- Double gear for small drives in a floor robot: two in the wheel drives, one in the brush drive. 300,000 a year.
- It spins freely on a fixed 2 mm steel pin between two thrust collars, 9.9 mm apart and 1.7 mm in radius. Heights below are from the lower collar.
- Driven by an acetal pinion: 12 teeth, module 0.5, profile shift +0.3, at 15.5 mm, from 0.4 to 4.9 mm.
- Drives an acetal gear, module 0.6, shift −0.3: either 50 teeth at 18.9 mm, from 5.5 to 9.4 mm, or 36 teeth at 14.7 mm, from 5.3 to 9.2 mm.
- First ratio: 50:12. The output end has 13 teeth.
- Worst load: 0.043 N m at a stall of the brush; up to 2,300 rpm.
- Greased, closed case; it should run quietly.

Both mates are acetal, so this gear is PA6: unlike plastics wear less on each other. Precision moulding forms both sets of teeth in one piece, which keeps them concentric.

The large gear has 50 teeth of module 0.5, 3.5 mm wide, with a shift of −0.3 to suit its pinion. The small one has 13 teeth of module 0.6 with +0.3, which thickens their roots. At a stall they carry 43 / 3.9 = 11 N over 3.9 mm of face; with a form factor of 0.3 that is about 16 MPa.

A recess 1.5 mm deep leaves a 2 mm web, nearer in thickness to the rim, so the gear shrinks evenly and stays round. The bore is 2.2 mm on the 2 mm pin. Overall length is 9.5 mm, leaving 0.4 mm of end play. The gate is on the pinion's end, outside the collar's radius, so its stub can't rub.

The model, in build123d:

```python
"""First gear. The lower collar's face, from which the brief's heights run, is at z = 2.3."""

from math import acos, cos, degrees, pi, radians, tan
from build123d import *

THIN = 1.8
DRAFT = 0.7
SIDES = LEFT, RIGHT = 1, -1
CASE_ROOM = 12.7
STAGE_1 = (0.5, 12, 50)
STAGE_2 = (0.6, 13, 50)
SHIFT = 0.3
GEAR_PIN = 2
THRUST = 0.5
GEAR_ENDS = THIN + THRUST + 0.2, CASE_ROOM - THRUST - 0.2


def disc(radius, *places):
    with BuildSketch() as sketch:
        with Locations(*(places or [(0, 0)])):
            Circle(radius)
    return sketch.sketch


def teeth(module, count, shift, first=0):
    """Involute spur teeth of 20 degrees, with backlash; first is the angle of one tooth."""
    pitch, pressure = module * count / 2, radians(20)
    base, tip, root = pitch * cos(pressure), pitch + module * (1 + shift), pitch - module * (1.25 - shift)
    involute = lambda r: tan(acos(base / r)) - acos(base / r)
    half = lambda r: (pi / 2 + 2 * shift * tan(pressure) - 0.1) / count + involute(pitch) - involute(max(r, base))
    start, edges = base if base > root + 0.15 else root, []
    for k in range(count):
        at = lambda r, way, step=0: Vector(r, 0).rotate(Axis.Z, first + 360 * (k + step) / count + way * degrees(half(r)))
        edges += [Edge.make_three_point_arc(at(start, way), at((start + tip) / 2, way), at(tip, way)) for way in SIDES]
        edges += [Edge.make_line(at(root, way), at(start, way)) for way in SIDES if start > root]
        edges += [Edge.make_line(at(tip, -1), at(tip, 1)), Edge.make_line(at(root, 1), at(root, -1, 1))]
    return Face(Wire(edges))


def prism(sketch, start, end, draft=DRAFT, on=Plane.XY):
    """The sketch lies at start, and narrows by the draft toward end."""
    with BuildPart() as body:
        extrude(sketch, abs(end - start), dir=(0, 0, 1))
        if draft:
            walls = [f for f in body.faces() if abs(f.normal_at().Z) < 0.5]
            add([s.draft([f for f in s.faces() if f in walls], Plane.XY, draft) for s in body.solids()], mode=Mode.REPLACE)
    return (body.part if end > start else body.part.mirror(Plane.XY)).moved(Location(on.offset(start)))


def pad(sketch, start, end, draft=DRAFT, on=Plane.XY):
    add(prism(sketch, start, end, draft, on))


def pocket(sketch, start, end, draft=DRAFT, on=Plane.XY):
    add(prism(sketch, start, end, draft, on), mode=Mode.SUBTRACT)


def wheel_teeth(module, count):
    return teeth(module, count, -SHIFT, 180 / count)


def pinion_teeth(module, count):
    return teeth(module, count, SHIFT, 180)


def web(inner, outer, start, end):
    pocket(disc(outer) - disc(inner), start, end, 0)


with BuildPart() as part:
    pad(wheel_teeth(*STAGE_1[::2]), 3, 6.5, 0)
    web(2.6, 9.8, 3, 4.5)
    pad(pinion_teeth(*STAGE_2[:2]), 6.5, GEAR_ENDS[1], 0)
    pad(disc(2.6), GEAR_ENDS[0], 3, 0)
    pocket(disc(GEAR_PIN / 2 + 0.1), 0, CASE_ROOM, 0)

result = part.part
```
